Lid over a servo motor's electronics: it sheds heat and carries the connectors. Datum: z up from the joint plane, x from the motor's flange, y from the centreline; mm.
- M5 screws: x=87.5 and 189, y=±32.5. Dowels 3, to z=14: (210.5, ±8.5).
- M4 holes for lugs: (88.5, ±21.5), z=11.
- Boards to z=13.2; hot chips to z=14.8 at (131, -4), (157, 13) under 1.5 soft pads.
- Sockets 26×17 at (224.5, ±23); 2.5 seals round them start at z=12.
- M12×1 ports: x=204, 219.5, 235, y=0.
- M4 earth pins: (206, ±23), seat z=17.7. Earth wire M3: (90.2, -9).
- Plugs latch on 2 mm side pins: x=223, 231, z=16.
- Switch cover at x=188.5: seal foot 33.5×9.2, M2.5 at y=±22. Light stem 4 at x=176.
- IP65, any mounting position, no fan; 2,500 a year.

With no fan and any mounting position, the top needs surface that air can cross in every direction. It has 123 tapered pins, 3 mm high. Pressure die casting in A380 forms them with the 2.5 mm lid in one shot; milling them would not pay at this volume.

The case is 162 x 77 mm and 21.5 high at the pin field, with 1.5 degrees of draft outside. The sealed room narrows to pass inside the rear screws, so no screw pierces it. The rim is 4.2 mm wide, with a groove 2 wide and 1.15 deep; a 1.5 mm cord stands 0.35 proud and is squeezed.

Two pedestals come down to z=16 and press the chips' pads to 1.2 mm. Over the sockets the roof lies at z=14, which squeezes their seals from 2.5 to 2. There the metal is 4 mm thick and takes the port threads. The earth seats are milled bright for contact.

CAD program (FreeCAD, mm):

```python
"""Drive case. Here z = 0 is the shaft's axis; the joint plane, from which the brief counts z, lies at PAD_Z."""

import math
import FreeCAD as App
import Part
from FreeCAD import Vector

PAD_Z = 73.5
PRESS_FIT = 0.02  # comes off the bores of the latch pins
SHIELD_END = 244
CASE_X, CASE_END, CASE_W, CASE_R, CASE_DRAFT = 82, SHIELD_END, 77, 3, 1.5
LID_Z, LID_T, RIM_W = 95, 2.5, 4.2
LEDGE_Z, NOTCH_X, NOTCH_Y = 84.5, 94, 17
WAIST_X, WAIST_END, WAIST_Y = 182, 198.5, 26.5
SCREW_FRONT_X, SCREW_REAR_X, SCREW_Y, SCREW_BOSS_R = 87.5, 189, 32.5, 7
CASE_SCREWS = [(x, y * SCREW_Y) for x in (SCREW_FRONT_X, SCREW_REAR_X) for y in (1, -1)]
LUG_HOLE_Y = 21.5
PIN_X, PIN_PITCH, PIN_COLUMNS, PIN_ROW_PITCH, PIN_ROWS = 98, 6.2, 14, 8, 9
PIN_ROOT, PIN_TIP, PIN_H = 4.6, 3.2, 3
WINDOW_X, WINDOW_D, WINDOW_STEM = 176, 10, 4
DECK_Z, SWITCH_X, SWITCH_SCREW_Y = 96, 188.5, 22
GREEN_L = 33.5
GREEN_W = 9.2
GREEN_BAND = 2.4
GREEN_SEAT = 1.2
COLLAR_Z, COLLAR_Y, COLLAR_WALL = 98, 11.7, 2.2
FLOOR_Z, ROOF_Z = 91.5, 87.5
PORT_XS = (204, 219.5, 235)
PORT_THREAD = 12
CAP_D = 15
SOCKET_X = 224.5
SOCKET_Y = 23
SOCKET_L = 26
SOCKET_W = 17
SOCKET_PLAY = 0.55
EARTH_X = 206
EARTH_SEAT_Z, EARTH_SEAT_D, EARTH_BOSS_Z = 91.2, 8, 79.8
LATCH_XS, LATCH_Z, LATCH_Y, SCALLOP_X, SCALLOP_L, SCALLOP_Y = (223, 231), 89.5, 32.8, 226, 22, 37.2
GROOVE_W = 2
GROOVE_DEPTH = 1.15
BOND_XS = (88.2, 90.2)
BOND_Y = -9
BOND_Z = 87.5
BOND_SEAT = 6
GUIDE = (3, 20)
GUIDE_PLAY = 0.1
GUIDE_BOSS_Z = 80
GUIDES = [(210.5, y * 8.5) for y in (1, -1)]
ROOM_X, ROOM_END, ROOM_W = NOTCH_X + RIM_W, CASE_END - RIM_W, CASE_W - 2 * RIM_W
BOARD_T, SPACER_H = 1.6, 10
BOARD_Z = PAD_Z + BOARD_T
CONTROL_Z = BOARD_Z + SPACER_H
PROCESSOR, CONVERTER, CHIP_H = (131, -4), (157, 13), 1.6
PEDESTAL_R = 4.4
PEDESTAL_GAP = 1.2


def cut_all(shape, tools):
    for tool in tools:
        shape = shape.cut(tool)
    return shape


def outline(arcs, z):
    """A closed wire of arcs (x, y, radius, start angle, end angle), joined by straight lines."""
    points = []
    for x, y, r, start, end in arcs:
        angles = [math.radians(a) for a in (start, (start + end) / 2, end)]
        points.append([Vector(x + r * math.cos(a), y + r * math.sin(a), z) for a in angles])
    edges = []
    for arc, following in zip(points, points[1:] + points[:1]):
        edges.append(Part.Arc(*arc).toShape())
        edges.append(Part.LineSegment(arc[2], following[0]).toShape())
    return Part.Wire(edges)


def slot(x, y, pitch, r, z):
    """A slot along y, with its round ends pitch apart."""
    return outline([(x, y + pitch / 2, r, 0, 180), (x, y - pitch / 2, r, 180, 360)], z)


def drilled(at, along, d, depth, tap=0, tap_depth=0):
    """What a drill of 118 degrees takes, with its thread at the major diameter."""
    thread = [(-1, tap / 2), (tap_depth, tap / 2), (tap_depth, d / 2)] if tap else [(-1, d / 2)]
    points = [(-1, 0), *thread, (depth, d / 2), (depth + 0.3 * d, 0), (-1, 0)]
    profile = Part.Face(Part.makePolygon([Vector(r, 0, a) for a, r in points]))
    drill = profile.revolve(Vector(0, 0, 0), Vector(0, 0, 1), 360)
    drill.Placement = App.Placement(Vector(*at), App.Rotation(Vector(0, 0, 1), Vector(*along)))
    return drill


def reamed(at, along, d, depth):
    return Part.makeCylinder(d / 2, 2 * depth, Vector(*at) - Vector(*along) * depth, Vector(*along))


def room_outline(z, grow=0.0):
    """The sealed room under the drive case, which passes inside the two rear screws."""
    r, boss_r = 1.6 + grow, SCREW_BOSS_R - grow
    x0, x1 = ROOM_X - grow + r, ROOM_END + grow - r
    y = ROOM_W / 2 + grow - r
    before, after = SCREW_REAR_X - boss_r - r, SCREW_REAR_X + boss_r + r
    return outline([
        (x1, y, r, 0, 90),
        (after, y, r, 90, 180),
        (SCREW_REAR_X, SCREW_Y, boss_r, 0, -180),
        (before, y, r, 0, 90),
        (x0, y, r, 90, 180),
        (x0, -y, r, 180, 270),
        (before, -y, r, 270, 360),
        (SCREW_REAR_X, -SCREW_Y, boss_r, 180, 0),
        (after, -y, r, 180, 270),
        (x1, -y, r, 270, 360),
    ], z)


def fin_pins():
    """Nine rows; the middle rows begin a column early, between the screws, and stop short of the window."""
    rows = [(k - PIN_ROWS // 2) * PIN_ROW_PITCH for k in range(PIN_ROWS)]
    spots = [(PIN_X + k * PIN_PITCH, y) for k in range(PIN_COLUMNS) for y in rows] + [(PIN_X - PIN_PITCH, y) for y in rows if abs(y) < NOTCH_Y - PIN_ROOT]
    return [(x, y) for x, y in spots if math.hypot(x - WINDOW_X, y) > (WINDOW_D + PIN_ROOT) / 2 + 1.5]


def drafted(x0, x1, y0, y1, z0, z1, radius, draft):
    """A block with round corners that has these sizes at z0 and narrows toward z1."""
    y0, y1 = min(y0, y1), max(y0, y1)
    left, right, front, back = x0 + radius, x1 - radius, y0 + radius, y1 - radius
    wires = []
    for z, r in ((z0, radius), (z1, radius - abs(z1 - z0) * math.tan(math.radians(draft)))):
        wires.append(outline([(right, back, r, 0, 90), (left, back, r, 90, 180), (left, front, r, 180, 270), (right, front, r, 270, 360)], z))
    return Part.makeLoft(wires, True, True)


def drafted_slot(x, y, length, width, z0, z1, draft):
    """A slot along y that has these overall sizes at z0 and narrows toward z1."""
    inset = abs(z1 - z0) * math.tan(math.radians(draft))
    return Part.makeLoft([slot(x, y, length - width, width / 2, z0), slot(x, y, length - width, width / 2 - inset, z1)], True, True)


CASE_STOCK = 0.5
CASE_HOLES = {
    "lugs": [((SCREW_FRONT_X + 1, y * LUG_HOLE_Y, LEDGE_Z), (0, 0, -1), 3.3, 7, 4, 5.6) for y in (1, -1)],
    "switch cover": [((SWITCH_X, y * SWITCH_SCREW_Y, DECK_Z), (0, 0, -1), 2.05, 6, 2.5, 4.6) for y in (1, -1)],
    "earth": [((EARTH_X, y * SOCKET_Y, EARTH_SEAT_Z), (0, 0, -1), 3.3, 9.3, 4, 8.1) for y in (1, -1)],
    "ports": [((x, 0, FLOOR_Z), (0, 0, -1), PORT_THREAD - 1, 8, PORT_THREAD, 6) for x in PORT_XS],
    "earth wire": [((BOND_XS[1], BOND_Y, BOND_Z), (0, 0, 1), 2.5, 5.8, 3, 5)],
    "window": [((WINDOW_X, 0, LID_Z), (0, 0, -1), WINDOW_STEM + 0.1, 3)],
}
LATCH_HOLES = [((x, y * (SCALLOP_Y + 0.5), LATCH_Z), (0, -y, 0), 2 - PRESS_FIT, SCALLOP_Y + 0.5 - LATCH_Y) for x in LATCH_XS for y in (1, -1)]
GUIDE_HOLES, GUIDE_SINK = [((x, y, GUIDE_BOSS_Z), (0, 0, 1), GUIDE[0] + GUIDE_PLAY, 8.5) for x, y in GUIDES], 4.3
PEDESTAL_Z = CONTROL_Z + BOARD_T + CHIP_H + PEDESTAL_GAP


def case_casting():
    """Pressure die casting, drawn straight off its rim."""
    foot, half, top = PAD_Z - CASE_STOCK, CASE_W / 2, COLLAR_Z + 4
    window_l, window_w = SOCKET_L / 2 + SOCKET_PLAY, SOCKET_W / 2 + SOCKET_PLAY

    room_top = LID_Z - LID_T
    inset = (room_top - foot) * math.tan(math.radians(2))
    room = Part.makeLoft([room_outline(foot), room_outline(room_top, -inset)], True, True)
    tools = [drafted(WAIST_END - 5.5, CASE_END + 9, -50, 50, top, ROOF_Z, 2, 3)]
    for side in (1, -1):
        tools.append(drafted(WAIST_X - LID_T - 1, WAIST_END + LID_T + 1, side * (WAIST_Y - LID_T - 1), side * 50, top, LEDGE_Z - 3, 4, 3))
        tools.append(Part.makeCone(3, 3.5, 8, Vector(SWITCH_X, side * SWITCH_SCREW_Y, DECK_Z - 7.5)))
        tools.append(Part.makeCone(3.6, 3.9, 8, Vector(EARTH_X, side * SOCKET_Y, EARTH_BOSS_Z)))
    for x, y in GUIDES:
        tools.append(Part.makeCone(3.1, 3.5, 8, Vector(x, y, GUIDE_BOSS_Z)))
    # Two pedestals take the heat of processor and converter up to the pins
    for x, y in (PROCESSOR, CONVERTER):
        tools.append(Part.makeCone(PEDESTAL_R, PEDESTAL_R + 0.5, 4, Vector(x, y, PEDESTAL_Z)))
    room = cut_all(room, tools)

    case = drafted(CASE_X, CASE_END, -half, half, foot, COLLAR_Z, CASE_R, CASE_DRAFT)
    # Steps of the top: fin field, switch deck, the floor between the collars
    tools = [
        drafted(CASE_X - 9, WAIST_X + 0.6, -50, 50, top, LID_Z, 1, 3),
        drafted(CASE_X - 9, WAIST_END + 0.4, -50, 50, top, DECK_Z, 1, 3),
        drafted(PORT_XS[0] - CAP_D / 2 - 0.9, CASE_END + 9, -COLLAR_Y - 0.5, COLLAR_Y + 0.5, top, FLOOR_Z, 4, 3),
    ]
    for side in (1, -1):
        tools.append(drafted(CASE_X - 9, NOTCH_X + 0.6, side * (NOTCH_Y - 0.6), side * 50, top, LEDGE_Z, 3, 2))
        tools.append(drafted(WAIST_X - 0.6, WAIST_END + 0.6, side * (WAIST_Y - 0.6), side * 50, top, LEDGE_Z, 3, 2))
        tools.append(drafted(WAIST_END + COLLAR_WALL, CASE_END - COLLAR_WALL - 0.2, side * (COLLAR_Y + COLLAR_WALL - 0.55), side * (half - COLLAR_WALL - 0.8), top, FLOOR_Z, 2, 3))
        tools.append(drafted(SCALLOP_X - SCALLOP_L / 2, SCALLOP_X + SCALLOP_L / 2, side * (SCALLOP_Y - 0.2), side * 50, top, PAD_Z + 5, 4, 1.5))
    case = cut_all(case, tools)
    pins = [Part.makeCone(PIN_ROOT / 2, PIN_TIP / 2, PIN_H, Vector(x, y, LID_Z)) for x, y in fin_pins()]
    case = case.multiFuse(pins).removeSplitter()

    # From below: the room, and three pockets that lighten the nose
    tools = [
        room,
        drafted(CASE_X + 3, NOTCH_X, -NOTCH_Y + 3, NOTCH_Y - 3, foot, BOND_Z - CASE_STOCK, 2, 2),
        drafted(CASE_X + 3.6, NOTCH_X - 0.6, BOND_Y + 3.5, NOTCH_Y - 3.6, BOND_Z - CASE_STOCK, LID_Z - LID_T, 1.5, 3),
    ]
    for side in (1, -1):
        tools.append(drafted(CASE_X + 3, NOTCH_X, side * NOTCH_Y, side * (SCREW_Y - 5.5), foot, LEDGE_Z - 4, 2, 3))
        tools.append(drafted(SOCKET_X - window_l, SOCKET_X + window_l, side * (SOCKET_Y - window_w), side * (SOCKET_Y + window_w), FLOOR_Z + 0.5, ROOF_Z - 0.5, 1.8, 2))
    for x, y in CASE_SCREWS:
        tools.append(Part.makeCone(3.1, 2.7, LEDGE_Z - foot + 0.2, Vector(x, y, foot - 0.1)))
    for x in PORT_XS:
        tools.append(Part.makeCone(3.7, 4, FLOOR_Z - ROOF_Z + 0.2, Vector(x, 0, ROOF_Z - 0.1)))
    # Switch window, with the seat of its seal
    tools.append(drafted_slot(SWITCH_X, 0, GREEN_L + 0.6, GREEN_W + 0.6, DECK_Z, DECK_Z - GREEN_SEAT, 5))
    tools.append(drafted_slot(SWITCH_X, 0, GREEN_L - 2 * GREEN_BAND - 0.6, GREEN_W - 2 * GREEN_BAND - 0.6, DECK_Z, LID_Z - LID_T - 0.1, 4))
    return cut_all(case, tools)


case = case_casting()
case = case.cut(Part.makeBox(200, 100, 10, Vector(70, -50, PAD_Z - 10)))
groove = Part.Face(room_outline(PAD_Z, (RIM_W + GROOVE_W) / 2)).extrude(Vector(0, 0, GROOVE_DEPTH))
groove = groove.cut(Part.Face(room_outline(PAD_Z, (RIM_W - GROOVE_W) / 2)).extrude(Vector(0, 0, GROOVE_DEPTH)))
tools = [groove]
tools += [drilled(*hole) for holes in CASE_HOLES.values() for hole in holes]
tools += [reamed(*hole) for hole in LATCH_HOLES + GUIDE_HOLES]
for at, *_ in GUIDE_HOLES:
    tools.append(Part.makeCone(GUIDE_SINK / 2, 0, GUIDE_SINK / 2, Vector(*at)))
# Bright seats for the earth pins and the earth wire's lug
for at, *_ in CASE_HOLES["earth"]:
    tools.append(Part.makeCylinder(EARTH_SEAT_D / 2, 1, Vector(*at)))
bond_seat = slot(BOND_XS[1], BOND_Y + BOND_SEAT / 2, BOND_SEAT, BOND_SEAT / 2, BOND_Z)
tools.append(Part.Face(bond_seat).extrude(Vector(0, 0, -1)))
case = cut_all(case, tools)

result = case.removeSplitter()
Part.show(result)
```
